A shift lever rocks 8° each way on a pin; that pin is your part. We need 30 a year.

The lever's aluminium block is 80 mm wide, with a 12.03 mm bore. It sits in a steel box whose 3 mm side walls measure 87 mm over their outer faces and have 12.25 mm holes. A driver pulling with 200 N at the lever's top, against the end stop, puts 2.2 kN on the pin, square to its axis.

The pin goes in from the right, after the block is in place, and must come out again for service without special tools. On the left there is at least 10 mm of free space beyond the wall. It must not work its way out while the cockpit shakes. Indoor use, no lubrication planned.

It has to slide in from one side and stay there, so it gets a head at one end and a groove for a spring clip at the other. A clip comes off with a screwdriver, and unlike a nut it can't clamp the walls onto the block.

The shank is 11.97 mm, a running fit in the block. Between head and groove there is 87.7 mm for 87 mm of box, so it stays free. The head is 18 mm wide and 3 mm thick. The 9 mm groove takes a standard DIN 6799 clip, and the end stands 4.7 mm outside the wall.

If the load gathered at the block's middle, the pin would see 2.2 kN × 84/4 = 46 N m, or about 275 MPa. That is too much for mild steel, so it is turned from 42CrMo4. It is zinc plated against rust.

The model, in CadQuery:

```python
"""Shifter pin."""

import cadquery as cq

PIN_D = 12
SIDE_PLAY = 0.5
SHIFT_BOX = (170, 87, 36, 68)


def pin_profile(grip):
    """A headed pin with a groove for a DIN 6799 clip."""
    r, groove = PIN_D / 2 - 0.015, grip + 0.2
    return [
        (0, -3),
        (8.5, -3),
        (9, -2.5),
        (9, 0),
        (r, 0),
        (r, groove),
        (4.5, groove),
        (4.5, groove + 1.3),
        (r, groove + 1.3),
        (r, groove + 3.3),
        (r - 0.7, groove + 4),
        (0, groove + 4),
    ]


SHIFTER_PIN = pin_profile(SHIFT_BOX[1] + SIDE_PLAY)


def make_shifter_pin():
    return cq.Workplane("XZ").polyline(SHIFTER_PIN).close().revolve(360, (0, 0), (0, 1))


result = make_shifter_pin()
```
